Across each end of a pallet vehicle's main plate, which is 6.35 thick, runs a stiffener that also carries small electrical units. At the rear a 256 mm wide bay splits the main plate into two halves, whose lift loads can differ by 1.2 kN, and this piece must hold them level. Measured from the main plate's top and the vehicle's centreline, the units are a junction box with fixings at x = ±117, height 34.7, a battery pack at x = -222 and -138, height 38.7, and a circuit board on a 61 x 41 pattern centred at x = 165, height 36.7; a lifting deck comes down to 88.9 above the plate and its skirt stands at x = ±269, and 400 pieces are needed a year for dry indoor use.

Standing on edge is what makes this plate work. As a bridge over the 256 mm bay it carries 1.2 kN with a moment of 1200 x 128 = 154 N m. A section 6.35 x 68.65 has a modulus of 4990 mm³, so the stress is 31 MPa and the halves part by about 0.05 mm. A 40 mm strip of the same plate laid flat would sag some 9 mm.

It is 510 long, so it reaches 127 onto the main plate on each side of the bay for its welds. Its top stays 20 below the lowered deck.

S235 is cheap and welds well, and one laser cut gives outline and holes. The units' holes are tapped M4 and the board's M3 straight into the plate, so no nuts have to be held behind it. Both ends use the same piece; the front one leaves some holes empty.

CAD program (CadQuery, mm):

```python
"""End plate. Drawn flat: x from the vehicle's centreline, y the height above the floor, with the main plate's top at y = 211.35.
It stiffens the main plate's end and carries a junction box, and at the rear a battery pack and a circuit board too."""

import cadquery as cq

PLATE_6 = 6.35
SIDES = (1, -1)
SHELF_Z = 205
SHELF_TOP = SHELF_Z + PLATE_6
END_X = 255
END_TOP = 280
LINK_BOARD = (70, 50)
LINK_AT = (165, 248)
BOARD_INSET = 4.5
PACK, PACK_AT = (70, 44, 26), (-180, 250)
EAR_REACH = 7
JUNCTION, JUNCTION_Z = (220, 32, 24), 246


def four(a, b):
    return [(i * a, j * b) for i in SIDES for j in SIDES]


def both_sides(half):
    """A closed outline from its right half."""
    return [*half, *[(-x, y) for x, y in reversed(half)]]


def ears(size, at, along):
    """The two fixing holes of a bought box; along is 0 for x and 1 for y."""
    reach = size[along] / 2 + EAR_REACH
    return [(at[0] + end * reach * (1 - along), at[1] + end * reach * along) for end in SIDES]


def shifted(points, at):
    return [(at[0] + x, at[1] + y) for x, y in points]


def board_holes(size, at=(0, 0)):
    return shifted(four(size[0] / 2 - BOARD_INSET, size[1] / 2 - BOARD_INSET), at)


plate = (
    cq.Workplane("XY")
    .polyline(both_sides([(END_X, SHELF_TOP), (END_X, END_TOP)]))
    .close()
    .pushPoints([*ears(JUNCTION, (0, JUNCTION_Z), 0), *ears(PACK, PACK_AT, 0)])
    .circle(4 / 2)
    .pushPoints(board_holes(LINK_BOARD, LINK_AT))
    .circle(3 / 2)
    .extrude(PLATE_6)
)

result = plate
```
